The outer wing of this drone comes off for transport. This part is the innermost 157 mm of the removable right wing, so it forms the joint face.

From the outer spar's axis at the joint:
- The outer spar, 21.9 diameter, runs right through and stays with this part.
- A fixed 14 mm spar sticks out 77 from the other side, 123 aft and 7.5 down. It has to stop the wing from twisting, yet slide free.
- Chord 304 at the joint and 288 at the outer end, 15% thick; noses 110 and 101 ahead.
- Two cable sockets sit in the joint face, 4 down: 10.75 x 6.15 at 58 aft, and 9.9 x 4.6 at 72 aft. They are pushed on whenever the wing is rigged.
- The next panel is glued to the outer end and must not end up twisted.
- Lift on this part: 22 N at most. Two a year.

Two jobs set this panel apart from plain skin: it stops the wing from turning on a round spar, and it holds the cable sockets against plugging. Sintered PA12 lets me grow the fixed spar's sleeve and web in one with the skin, all 0.8 thick, and thicken only the rib round the sockets; elsewhere the ribs stay at 1 mm.

The outer spar is glued in a 22.2 bore. The fixed spar enters a blind 14.3 sleeve, 79 deep, and is left unglued. With the two spars 123 apart, a small force there resists a large twist, and the wing still pulls off. A web ties the sleeve to both skins, and a rib stands just beyond its end.

Behind the joint face a block makes the rib 8 thick round the two sockets, which are glued into close pockets. Windows in the ribs pass the leads and empty the powder.

At the outer end a 5 mm peg stands 10 behind the nose. Together with the spar it fixes the next panel's angle while the glue sets.

The part in CadQuery (millimetres):

```python
"""Right middle panel.

x = 0 is the aircraft's middle, y runs aft and z up. The outer spar's axis meets the joint face at (-393, 100, 0).
The left panel is built first, at +x, and mirrored at the end.
"""

import math
import cadquery as cq

SKIN = 0.8
RIB = 1.0
EDGE = 1.2  # blunt trailing edges
BOND = 0.3  # gap round tubes and sockets, on the diameter or width: filled with glue, but free play round the fixed spar
ROOT, KINK = 185, 705
ROOT_FOIL = (-22, -12, 326, 0.15, 0.072, 2.4)
KINK_FOIL = (8, -14, 272, 0.15, 0.076, 2.9)
BAND_OUT = 393
MIDDLE_END = 550
SPAR_Y = 100
JOINER_D = 21.9
REAR_Y = 223
REAR_Z = -7.5
REAR_D = 14
REAR_TO = 470
MIDDLE_RIB = 482
SEAM_PEG_BACK = 10
POWDER_D = 6
PEG_D = 5
PEG_L = 3.5
SIGNALS = {"Servo": (7.9, 2.6), "Signal": (8.75, 4.15)}
LEAD_SOCKET_WALL = 1
FAR = 2000
SIDES = (1, -1)


def tan(a):
    return math.tan(math.radians(a))


def around(middle, size):
    return middle - size / 2, middle + size / 2


def block(xs, ys, zs):
    """A box between two values on each axis."""
    low, high = zip(xs, ys, zs)
    return cq.Workplane(origin=low).box(*(b - a for a, b in zip(low, high)), centered=False)


def rod(xs, y, z, d):
    """A boss or a bore along x."""
    return cq.Workplane("YZ", origin=(xs[0], y, z)).circle(d / 2).extrude(xs[1] - xs[0])


def lead_in(x, y, z, d, size=0.5):
    """A 45 degree chamfer at the mouth of a bore."""
    return cq.Solid.makeCone(d / 2 + size, d / 2 - 0.1, size + 0.1, cq.Vector(x, y, z), cq.Vector(1, 0, 0))


def foil(nose_y, nose_z, chord, thick, camber=0, incidence=0):
    """NACA four-digit thickness on a parabolic camber line."""
    def point(u):
        s = u * u
        half = 5 * thick * chord * (0.2969 * math.sqrt(s) - 0.126 * s - 0.3516 * s**2 + 0.2843 * s**3 - 0.1036 * s**4) + s * EDGE / 2
        return cq.Vector(nose_y + chord * s, nose_z + chord * s * (4 * camber * (1 - s) - tan(incidence)) + math.copysign(half, u))
    return point


def blend(a, b, share):
    return lambda u: a(u) * (1 - share) + b(u) * share


def inset(profile, u, wall):
    along = (profile(u + 1e-4) - profile(u - 1e-4)).normalized()
    return profile(u) + cq.Vector(along.y, -along.x) * wall


def skin_at(profile, y, side, wall=0):
    """The point at y on the upper (1) or lower (-1) side."""
    return inset(profile, side * math.sqrt((y - profile(0).x) / (profile(1).x - profile(0).x)), wall)


def wing(x):
    return blend(foil(*ROOT_FOIL), foil(*KINK_FOIL), (x - ROOT) / (KINK - ROOT))


def section(x, wall=0, steps=14):
    end = 0.98 if wall else 1
    points = [inset(wing(x), end * k / steps, wall) for k in range(steps, -steps - 1, -1)]
    return cq.Workplane("YZ", origin=(x, 0, 0)).spline(points, parameters=list(range(len(points)))).close().val()


def wing_body(x0, x1, wall=0):
    return cq.Workplane(obj=cq.Solid.makeLoft([section(x, wall) for x in (x0, x1)], True))


def web(y, sleeve, sleeve_to=FAR, z=0):
    """Leaves a shear web standing in a panel's room, with a sleeve for a spar."""
    wall = block((-FAR, FAR), around(y, SKIN), (-80, 80))
    return wall.union(rod((-FAR, sleeve_to), y, z, sleeve + BOND + 2 * SKIN))


def rib(x):
    """Leaves a rib standing in a panel's room."""
    return block(around(x, RIB), (-FAR, FAR), (-80, 80))


def spar_bore(y, d, x0, x1, z=0):
    return rod((x0 - 1, x1), y, z, d + BOND).union(cq.Workplane(obj=lead_in(x0, y, z, d + BOND, 0.4)))


def rib_window(profile, a, b, margin=4):
    """A way for cables and powder through a rib."""
    points = [skin_at(profile, y, side, margin) for side, ys in ((1, (a, (a + b) / 2, b)), (-1, (b, a))) for y in ys]
    return cq.Sketch().polygon([*points, points[0]]).vertices().fillet(2.5)


def on_camber(x, y):
    return y, sum(skin_at(wing(x), y, side).y for side in SIDES) / 2


def wing_windows(x, solid=()):
    """A way into each cell of the wing. solid: a stretch of the rib that carries something."""
    nose, reach = wing(x)(0).x, RIB + 0.5
    ys = [nose + 18, SPAR_Y - 18, SPAR_Y + 18, *solid, REAR_Y - 14]
    windows = [rib_window(wing(x), a, b) for a, b in zip(ys[::2], ys[1::2])]
    return (
        cq.Workplane("YZ", origin=(x - reach, 0, 0))
        .placeSketch(*windows)
        .extrude(2 * reach)
        .union(rod((x - reach, x + reach), *on_camber(x, REAR_Y + 15), POWDER_D))
    )


def seam_peg(x):
    """With the spar it sets the twist of the next panel."""
    foot = (x, *on_camber(x, wing(x)(0).x + SEAM_PEG_BACK))
    return cq.Workplane("YZ", origin=foot).circle(PEG_D / 2).extrude(PEG_L).faces(">X").chamfer(1)


WING_LEADS, WING_LEAD_Z = {"Signal": 158, "Servo": 172}, -4  # y of the probe's and the aileron's plug at the wing joint


def make_left_middle_panel():
    ys = (min(WING_LEADS.values()) - 8, max(WING_LEADS.values()) + 8)
    room = (
        wing_body(BAND_OUT + RIB, MIDDLE_END - RIB, SKIN)
        .cut(web(SPAR_Y, JOINER_D))
        .cut(web(REAR_Y, REAR_D, sleeve_to=REAR_TO + 3, z=REAR_Z))
        .cut(rib(MIDDLE_RIB))
        .cut(block((0, BAND_OUT + 8), ys, around(WING_LEAD_Z, 10)))
    )
    panel = (
        wing_body(BAND_OUT, MIDDLE_END)
        .cut(room)
        .cut(spar_bore(SPAR_Y, JOINER_D, BAND_OUT, MIDDLE_END + 1))
        .cut(spar_bore(REAR_Y, REAR_D, BAND_OUT, REAR_TO + 2, z=REAR_Z))
        .cut(wing_windows(BAND_OUT, solid=(ys[0] - 3, ys[1] + 3)))
        .cut(wing_windows(MIDDLE_RIB))
        .cut(wing_windows(MIDDLE_END))
        .union(seam_peg(MIDDLE_END))
    )
    for kind, y in WING_LEADS.items():
        width, thick = lead_socket_size(kind)
        panel = panel.cut(block((0, BAND_OUT + 9), around(y, width + BOND), around(WING_LEAD_Z, thick + BOND)))
    return panel


def lead_socket_size(kind):
    return [size + 2 * LEAD_SOCKET_WALL for size in SIGNALS[kind]]


part = make_left_middle_panel()

result = part.mirror("YZ")
```
